For service, one person tilts the pipettor module of a benchtop microplate reader 90 degrees to the left. Design what they take hold of.

It goes on the module's right wall, which is flat and upright there. The wall offers two M4 threads, level with each other and 60 mm apart. The module's hinge is at its lower left edge.

The lift starts with 32 N upward, about 11 mm out from the wall. Past the balance point the hand holds the module back instead, with up to 25 N at the end.

When the instrument's cover is closed, its inner face stands 18 mm from the wall, and nothing may touch it. Bare fingers grip the part, and it is wiped with 70% ethanol. We need 150 a year.

A single bend is enough here: a foot on the wall and a ledge for the fingers. It is laser cut from 2 mm aluminium 5052, bent, tumbled and anodised. Tumbling takes the sharpness off the edges that fingers press on.

The ledge stands out 15 mm, which leaves 3 mm to the closed cover. It is 90 mm wide, for four fingers, and its outer corners have a 4 mm radius.

The load is small for this section. At the bend, 32 N x 10 mm / (90 x 2² / 6 mm³) gives about 5 MPa.

The ledge is above the screws, so lifting presses the top of the foot against the wall, while the screws carry the 32 N and hold its lower part in. Their 4.5 mm holes end about 11 mm below the bend, so bending doesn't pull them out of shape.

The part in CadQuery (millimetres):

```python
"""Module handle, drawn in its place in the reader: x runs to the right, y to the rear and z up. The module's right wall is at x = 414."""

import cadquery as cq

SHEET = 2
BOX_X = (14, 414)
TILT_MID = 106
GRAB_Z, GRAB_OUT, GRAB_SCREWS = 362, 15, [(TILT_MID + y, 345) for y in (-30, 30)]  # the module's handle

t, x, foot = SHEET, BOX_X[1], GRAB_SCREWS[0][1] - 7

handle = (
    cq.Workplane("XZ", origin=(0, TILT_MID, 0))
    .polyline([
        (x, foot),
        (x, GRAB_Z),
        (x + GRAB_OUT, GRAB_Z),
        (x + GRAB_OUT, GRAB_Z - t),
        (x + t, GRAB_Z - t),
        (x + t, foot),
    ])
    .close()
    .extrude(45, both=True)
)

# the bend, outside and inside
handle = handle.edges("<X and >Z").fillet(2 * t)
handle = handle.edges(cq.selectors.NearestToPointSelector((x + t, TILT_MID, GRAB_Z - t))).fillet(t)

# the corners of the grip
handle = handle.edges("|Z and >X").fillet(4)

screw_holes = cq.Workplane("YZ", origin=(x, 0, 0)).pushPoints(GRAB_SCREWS).circle(4.5 / 2).extrude(t)
handle = handle.cut(screw_holes)

result = handle
```
